One shaft serves as motor shaft, spindle and vacuum pipe in a placement head turning at 500 rpm. Positions are from the front bearing's rear face, positive toward the nozzle.

- Bearings, 5 mm bore: front from 0 to 4, inner ring 7.6 mm across; rear from −55.5 to −51.5, inner ring 6.9 mm
- Rotor core: 6 mm bore, from −43.5 to −7.5, fitted from behind
- Encoder hub: 5 mm bore, M2 set screw at −60.35
- Air adapter: 5 mm socket, bottom at −76.8, sealed by a 2 × 1 mm O-ring on the shaft's end; two M3 cone screws at −75.2, a quarter turn apart
- Nozzle holder: 5 mm bore, from 4 to beyond the shaft's end; three M3 set screws at 10.2; O-ring from 14.7 to 16
- Holder and adapter are removed in service
- Vacuum feeds a 1 mm nozzle tip
- 0.19 N m peak; 1,500 a year

Bearings, encoder and nozzle all take their truth from this piece, so it is ground between centres in one setting. The bare 2 mm bore would offer the centres only a sharp edge at each end, so both ends have a 60° countersink, 2.4 mm across. That still leaves a flat face for the rear O-ring, which bears at about 3 mm across. Stainless 420 hardens, and set screws then mark it less. Turning starts from thick-walled tube, which saves drilling a 2 mm bore 94.8 mm long.

Diameters rise toward the collar so that everything goes on from its own end. The ends are 4.99 mm, the bearing journals 5 mm, the rotor seat 5.97 mm. The 7 mm collar stops the rotor core on one side and the front bearing on the other. Short 4.7 mm grooves on the journals' outer sides let the grinding wheel run out. The corners at the two bearing shoulders have no groove, and the wheel leaves a radius there. It may be 0.1 mm at most, as modelled, because the smaller bearing's corner may be only 0.15 mm and its ring would otherwise stand off the shoulder.

Set screws raise burrs that would jam a close fit. The holder's screws therefore land in a 4.5 mm neck with one flat, and the hub's screw on a flat of its own. The adapter's two dimples lie 0.15 mm ahead of their screws, so the cones pull the adapter onto its O-ring. They leave nearly 0.7 mm of wall to the bore.

The model, in build123d:

```python
"""Hollow shaft, along z, which points to the nozzle.

z = 0 is the motor's mounting face, 3 mm ahead of the front bearing's rear face, from which the brief counts.
"""

from build123d import *

BOND_GAP = 0.03
SHAFT_PLAY = 0.01
LEAD_IN = 0.3
EDGE_BREAK = 0.2
M3 = 3
DRILL_POINT = 0.3
FRONT_BEARING, REAR_BEARING = (5, 7.6, 13, 4), (5, 6.9, 11, 4)  # 695ZZ and MR115ZZ; their clearance MC4, 8 to 13 um, outlasts the 7 um that the tightest fit takes
X_FRONT_BEARING = -3
X_REAR_BEARING = -58.5
LAMINATIONS = 70
LAMINATION_T = 0.5
X_STACK = -46.5
STACK_L = LAMINATIONS * LAMINATION_T
SHAFT_D, SHAFT_BORE, SHAFT_BODY_D, SHAFT_COLLAR_D = 5, 2, 6, 7
SHAFT_END_D = SHAFT_D - SHAFT_PLAY  # the journals are 5 js5, as miniature bearings want
SHAFT_REAR, SHAFT_FRONT = -79.8, 15
RUNOUT_D, RUNOUT_W = 4.7, 1  # the wheel's run-out between each journal and its shaft end
SHOULDER_R = 0.1  # the most that the wheel may leave at the bearing shoulders; the smaller bearing's corner may be only 0.15
CENTRE_D = 2.4  # 60 degree seats for the grinding centres, clear of the rear O-ring
FLAT_R = 2
FLAT_L = 3.6
SHAFT_NECK_D = 4.5
DIMPLE_D, DIMPLE_DRAW = 2.7, 0.15  # the dimples lie ahead of their screws, whose cones so draw the adapter home on its O-ring
DIMPLE_R = SHAFT_END_D / 2 - DRILL_POINT * DIMPLE_D
CORE_FLANGE_L = 1
X_SHAFT_COLLAR = X_STACK + STACK_L + CORE_FLANGE_L
X_HUB = -65
HUB_L = 3.3
X_HUB_SCREW = X_HUB + HUB_L / 2
X_ADAPTER_SCREW = -78.2
ADAPTER_SCREWS = (180, 270)
X_HOLDER_SCREW = 7.2
UP = (Align.CENTER, Align.CENTER, Align.MIN)


def rod(d, z0, z1, mode=Mode.ADD):
    """A round step on the z axis of the piece being built."""
    with Locations((0, 0, min(z0, z1))):
        Cylinder(d / 2, abs(z1 - z0), align=UP, mode=mode)


def bore(d, z0, z1):
    rod(d, z0, z1, Mode.SUBTRACT)


def rims(part, *places):
    """The round edges about the z axis at each (diameter, z)."""
    rounds = part.edges().filter_by(GeomType.CIRCLE)
    return [e for d, z in places for e in rounds if abs(e.radius - d / 2) < 0.004 and (e.arc_center - Vector(0, 0, z)).length < 0.004]


def radial(r, angle, z=0):
    """A place at radius r whose z points away from the shaft."""
    return Rot(0, 0, angle) * Pos(r, 0, z) * Rot(0, 90, 0)


rear_shoulder, front_journal = X_REAR_BEARING + REAR_BEARING[3], X_FRONT_BEARING + FRONT_BEARING[3]
with BuildPart() as shaft:
    rod(SHAFT_END_D, SHAFT_REAR, X_REAR_BEARING - RUNOUT_W)
    rod(RUNOUT_D, X_REAR_BEARING - RUNOUT_W, front_journal + RUNOUT_W)
    rod(SHAFT_END_D, front_journal + RUNOUT_W, X_HOLDER_SCREW - FLAT_L / 2)
    rod(SHAFT_NECK_D, X_HOLDER_SCREW - FLAT_L / 2, X_HOLDER_SCREW + FLAT_L / 2)
    rod(SHAFT_END_D, X_HOLDER_SCREW + FLAT_L / 2, SHAFT_FRONT)
    rod(SHAFT_D, X_REAR_BEARING, front_journal)
    rod(SHAFT_BODY_D - BOND_GAP, rear_shoulder, X_SHAFT_COLLAR)
    rod(SHAFT_COLLAR_D, X_SHAFT_COLLAR, X_FRONT_BEARING)
    bore(SHAFT_BORE, SHAFT_REAR, SHAFT_FRONT)
    chamfer(rims(shaft, (SHAFT_END_D, SHAFT_FRONT)), LEAD_IN)
    chamfer(rims(shaft, (SHAFT_END_D, SHAFT_REAR)), EDGE_BREAK)
    fillet(rims(shaft, (SHAFT_D, rear_shoulder), (SHAFT_D, X_FRONT_BEARING)), SHOULDER_R)
    with Locations(Pos(0, 0, SHAFT_REAR), Pos(0, 0, SHAFT_FRONT) * Rot(180, 0, 0)):
        Cone(CENTRE_D / 2, 0, CENTRE_D / 2 * 3**0.5, align=UP, mode=Mode.SUBTRACT)
    with Locations((FLAT_R, 0, X_HUB_SCREW), (FLAT_R, 0, X_HOLDER_SCREW)):
        Box(1, SHAFT_D, FLAT_L, align=(Align.MIN, Align.CENTER, Align.CENTER), mode=Mode.SUBTRACT)
    with Locations(*[radial(DIMPLE_R, a, X_ADAPTER_SCREW + DIMPLE_DRAW) for a in ADAPTER_SCREWS]):
        Cone(0, M3 / 2, DRILL_POINT * M3, align=UP, mode=Mode.SUBTRACT)

result = shaft.part
```
